The finned motor of an upright mill is also its column. It needs a skin that guides cooling air up past the fins and keeps hands off them and the fan.

Heights are from the base on which the skin stands; angles are from the control box.

- Motor and pedestal are Ø177.4. They have M5 threads at 36°, -36° and -144°, at heights 28 and 83.
- The grinding chamber's underside is at 232. The chamber must seat on the motor alone.
- The control box has flanges curved to Ø180. Behind it, a 70 × 50 rubber well passes through to the terminals, centred at 0°, height 72.
- An M16 cable gland sits at 90°, height 154.
- About 24 l/s of air rises inside and must leave just under the chamber, through gaps that fingers cannot enter.
- The motor's frame is at about 70 °C in a 25 °C room, by estimate.
- The skin bears no weight. 1,500 a year.

Nothing rests on this part, so it can be thin: 0.76 mm 304 sheet, cut flat with all its openings, rolled to Ø180 and seam welded. No press tool is needed.

The bore is 178.5, which leaves 1.1 mm of play over the motor. A rolled shell is never quite round, and it has to slide down the whole column. It is 231.5 high and so stops 0.5 below the chamber. If it touched, the chamber could rest on the sheet and sit crooked on the motor.

The air leaves through four notches in the top edge, each 60° long and 8 high. They open 4 × 94 × 8 = 30 cm², so 24 l/s leaves at about 8 m/s. A 12 mm finger does not fit. Four strips, 47 mm wide, are left between them.

Six 5.5 mm holes match the motor's threads. The 70 × 50 hatch and the 16.5 mm gland hole are cut in the same flat blank.

CAD program (CadQuery, mm):

```python
"""Jacket."""

import math

import cadquery as cq

CLEARANCE = {3: 3.4, 4: 4.5, 5: 5.5, 6: 6.6, 8: 9, 16: 16.5}  # holes that a thread passes through
FOOT_H = 15
BASE_H = 47
STEP_H = 5
JACKET_D, JACKET_H, JACKET_Z = 180, 231.5, FOOT_H + BASE_H + STEP_H
JACKET_T = 0.76  # 22 gauge
SLOT_H, SLOT_ARC, SLOTS = 8, 60, 4  # the cooling air leaves here
RIB_ANGLE = 36
RIBS = (RIB_ANGLE, -RIB_ANGLE, RIB_ANGLE - 180, 180 - RIB_ANGLE)  # tie rods and base screws lie on these
JACKET_RIBS = RIBS[:3]  # the jacket is screwed to two at the box, and to one at the back
LOW_SCREW_Z, HIGH_SCREW_Z = 95, 150
HATCH_W, HATCH_H, HATCH_R, HATCH_Z = 70, 50, 6, 139  # opening to the terminals, behind the box
LEAD_ANGLE = 90
LEAD_Z = 221
GLAND_D = 16


def evenly(count, start=0):
    """Bearings at even steps round the shaft."""
    return [start + k * 360 / count for k in range(count)]


def radial(z, az=0, radius=0):
    """On a wall: z points out along the bearing, y up."""
    c, s = math.cos(math.radians(az)), math.sin(math.radians(az))
    return cq.Workplane(cq.Plane(origin=(radius * c, radius * s, z), xDir=(-s, c, 0), normal=(c, s, 0)))


def arc_wall(inner, outer, arc, height, z=0):
    """Part of a ring, evenly about +x."""
    c, s = math.cos(math.radians(arc / 2)), math.sin(math.radians(arc / 2))
    return (
        cq.Workplane("XY", origin=(0, 0, z))
        .moveTo(inner * c, -inner * s)
        .lineTo(outer * c, -outer * s)
        .threePointArc((outer, 0), (outer * c, outer * s))
        .lineTo(inner * c, inner * s)
        .threePointArc((inner, 0), (inner * c, -inner * s))
        .close()
        .extrude(height)
    )


r = JACKET_D / 2
jacket = cq.Workplane("XY").circle(r).circle(r - JACKET_T).extrude(JACKET_H)

slot = arc_wall(r - 2, r + 1, SLOT_ARC, SLOT_H, JACKET_H - SLOT_H)
for az in evenly(SLOTS):
    jacket = jacket.cut(slot.rotate((0, 0, 0), (0, 0, 1), az))

hatch = radial(HATCH_Z - JACKET_Z).rect(HATCH_W, HATCH_H).extrude(JACKET_D).edges("|X").fillet(HATCH_R)
jacket = jacket.cut(hatch)

for az in JACKET_RIBS:
    for z in (LOW_SCREW_Z, HIGH_SCREW_Z):
        jacket = jacket.cut(
            radial(z - JACKET_Z, az, r).circle(CLEARANCE[5] / 2).extrude(3 * JACKET_T, both=True)
        )
jacket = jacket.cut(
    radial(LEAD_Z - JACKET_Z, LEAD_ANGLE, r).circle(CLEARANCE[GLAND_D] / 2).extrude(3 * JACKET_T, both=True)
)

result = jacket
```
